Units wheel of a pipette's volume counter: ten steps a turn, 1 µL each. Heights are from the top face of the counter's frame.

- Knurled brass hub, 6.5 mm across, from −3 to +1 mm, clamped on a 4 mm spindle by a screw with a 4.5 mm head. The joint to the hub carries 45 N of thumb load and 150 N mm.
- Frame chamber: 9.1 mm bore; the next wheel ends at −7.9 mm. Units are read from the side.
- Carry pinion, 5.6 mm off axis: eight teeth, 3.8 mm across, from −8.6 mm. Four end at −6.8 mm, four at −5.6 mm. Turn it 90° once a turn, otherwise block it.
- Its 1 mm pin ends flush with the frame and must be kept in.
- Lock tooth: pointed, 2 mm wide, 5.9 to 6.9 mm off axis; its shoulder stops at +0.85 mm, its tip 2 mm higher. It must find the nearest microlitre.
- Cap: bore 15.3 mm, five 2.1 mm keys reaching in to 7.1 mm radius.
- 70% ethanol. 3,000 a year.

Counting, locking and turning by the cap meet in this wheel, so drum and toothed flange are one acetal moulding, formed round the brass hub. The plastic closes over the hub to a 5.4 mm opening, and this ledge passes the thumb's 45 N at about 4.4 MPa.

The flange is 15.2 mm across with ten slots, 2.2 mm wide. The lock's tooth uses their inner part and the cap's keys their outer part. Under each slot a funnel opens to 33° of the 36° step, so the rising tooth turns the dial to the nearest microlitre from almost any position.

Below the flange an 11.4 mm boss reaches 0.6 mm over the pinion's pin, which keeps it in, and stays 0.2 mm inside the lock's tooth.

The drum is 8.5 mm across. Two teeth at its lower end turn the pinion by two of its eight teeth, or 90°. Its plain rim blocks the pinion's long teeth, except where one notch lets a tooth through. Ten ticks, all alike, wouldn't show which unit is set, so the rim carries numerals 0 to 9, 1.4 mm high and at most 1.2 mm wide, laser-marked in a grade of acetal made for it: 0 at the program's −Y, opposite the pinion, and the rest rising counterclockwise seen from above, which puts the notch between 4 and 5. They stand 2.5 to 3.7 mm above the drum's lower end, because the pinion's long teeth reach up to 2.2 mm, or 2.5 mm if the pinion lifts, and would rub them. The tens and hundreds sit below the units, so upright numerals would show 120 as 021 from the top down: each lies on its side, its top pointing clockwise seen from above, so that the number reads upward. The designer of the tens and hundreds wheels is asked for numerals that lie the same way.

The model, in FreeCAD:

```python
"""Dial. The units drum, with the toothed wheel that the lock holds and the cap turns; it is moulded round its hub. z = 0 is the drum's lower end, 7.8 mm below the top face of the counter's frame."""

import math
import FreeCAD as App
import Part
from FreeCAD import Vector

BODY_Z = 177.5
BODY_H = 48.5
BODY_TOP = BODY_Z + BODY_H
FLOOR_Z = 209.4
WHEEL_PITCH, WHEEL_H, DRUM_D, WHEEL_ROOT_D, TOOTH_W, LAYER, CARRY, NOTCH_W, DIGITS = 4.4, 4.3, 8.5, 7.1, 0.55, 0.8, 1.3, 1.1, 10
BAND = WHEEL_H - LAYER - 0.1
JOURNAL_D = 4
SPINDLE_TOP = BODY_TOP - 0.5
DIAL_Z, DIAL_SEAT = FLOOR_Z + 2 * WHEEL_PITCH, BODY_TOP + 0.05
DIAL_D, DIAL_ROOT_D, DIAL_H, DIAL_UNDER, DIAL_SLOT, LEAD_IN = 15.2, 11.4, 3, 0.8, 2.2, 0.7
DIAL_HUB_D, DIAL_HUB_H, DIAL_HUB_SEAT, DIAL_WELL = 6.5, 4, 2.5, 5.4  # the top screw clamps brass on steel
DIAL_HUB_Z = SPINDLE_TOP - DIAL_HUB_SEAT


def polar(shape, count, start=0, span=360):
    """Copies of a shape, turned about z."""
    return [shape.rotated(Vector(0, 0, 0), Vector(0, 0, 1), start + k * span / count) for k in range(count)]


def turned(profile):
    """A solid of revolution about z from (diameter, height) corners."""
    points = [Vector(d / 2, 0, z) for d, z in profile]
    face = Part.Face(Part.makePolygon(points + points[:1]))
    return face.revolve(Vector(0, 0, 0), Vector(0, 0, 1), 360)


def teeth(count, tip_d, height, start=0, span=360):
    """Round-topped teeth, as in clockwork."""
    tip, w = tip_d / 2, TOOTH_W / 2
    a, b = Vector(tip - 1, -w, 0), Vector(tip - w, -w, 0)
    c, d = Vector(tip - w, w, 0), Vector(tip - 1, w, 0)
    outline = Part.Wire([
        Part.LineSegment(a, b).toShape(),
        Part.Arc(b, Vector(tip, 0, 0), c).toShape(),
        Part.LineSegment(c, d).toShape(),
        Part.LineSegment(d, a).toShape(),
    ])
    return polar(Part.Face(outline).extrude(Vector(0, 0, height)), count, start, span)


def drum():
    """A counter drum, plain for its numerals; below it the two teeth, and in its lower edge the notch, that carry to the next wheel."""
    step = 360 / DIGITS
    r = DRUM_D / 2
    band = Part.makeCylinder(r, BAND - CARRY, Vector(0, 0, CARRY))  # numerals are laser-marked at z = 2.5 to 3.7, with 0 at -Y
    corners = [(-0.7, -0.3), (0.1, -NOTCH_W / 2), (0.1, NOTCH_W / 2), (-0.7, 0.3), (-0.7, -0.3)]
    notch = Part.Face(Part.makePolygon([Vector(r + x, y, CARRY) for x, y in corners])).extrude(Vector(0, 0, CARRY))
    band = band.cut(polar(notch, 1, 90 - step / 2)).removeSplitter()
    wheel = Part.makeCylinder(WHEEL_ROOT_D / 2, CARRY)
    wheel = wheel.multiFuse(teeth(2, DRUM_D, CARRY, 90 - 3 * step / 4, step)).removeSplitter()
    return band.fuse(wheel).removeSplitter()


def dial_lead_ins():
    """Funnels under the dial's slots, up which the lock's tooth turns the dial to the nearest microlitre."""
    under, inner, outer = DIAL_SEAT + DIAL_UNDER - DIAL_Z, DIAL_ROOT_D / 2 - 0.5, DIAL_D / 2 - 0.5
    flare = math.tan(math.radians(180 / DIGITS - 1.5))
    sections = []
    for z, near, far in ((under, inner * flare, outer * flare), (under + LEAD_IN, DIAL_SLOT / 2, DIAL_SLOT / 2)):
        corners = [(inner, -near), (outer, -far), (outer, far), (inner, near), (inner, -near)]
        sections.append(Part.makePolygon([Vector(x, y, z) for x, y in corners]))
    funnel = Part.makeLoft(sections, True, True)
    funnel = funnel.common(Part.makeCylinder(outer - 0.05, 2 * under))
    return polar(funnel, DIGITS)


seat, hub = DIAL_SEAT - DIAL_Z, DIAL_HUB_Z - DIAL_Z

dial = Part.makeCylinder(DIAL_D / 2, DIAL_H - DIAL_UNDER, Vector(0, 0, seat + DIAL_UNDER))
slot_l = DIAL_D - DIAL_ROOT_D + 0.4
slot = Part.makeBox(slot_l, DIAL_SLOT, DIAL_H - DIAL_UNDER, Vector(DIAL_D / 2 - slot_l / 2, -DIAL_SLOT / 2, seat + DIAL_UNDER))
dial = dial.cut(polar(slot, DIGITS)).removeSplitter()
dial = dial.cut(dial_lead_ins()).removeSplitter()
dial = dial.fuse(Part.makeCylinder(DIAL_ROOT_D / 2, DIAL_H, Vector(0, 0, seat))).removeSplitter()
dial = dial.fuse(Part.makeCone(DRUM_D / 2, DRUM_D / 2 + 0.06, seat - BAND, Vector(0, 0, BAND)))
dial = dial.fuse(drum()).removeSplitter()
dial = dial.cut(turned([(0, 0), (JOURNAL_D + 0.25, 0), (JOURNAL_D + 0.1, hub), (DIAL_HUB_D, hub), (DIAL_HUB_D, hub + DIAL_HUB_H), (DIAL_WELL, hub + DIAL_HUB_H), (DIAL_WELL + 0.1, seat + DIAL_H), (0, seat + DIAL_H)]))

result = dial.removeSplitter()
Part.show(result)
```
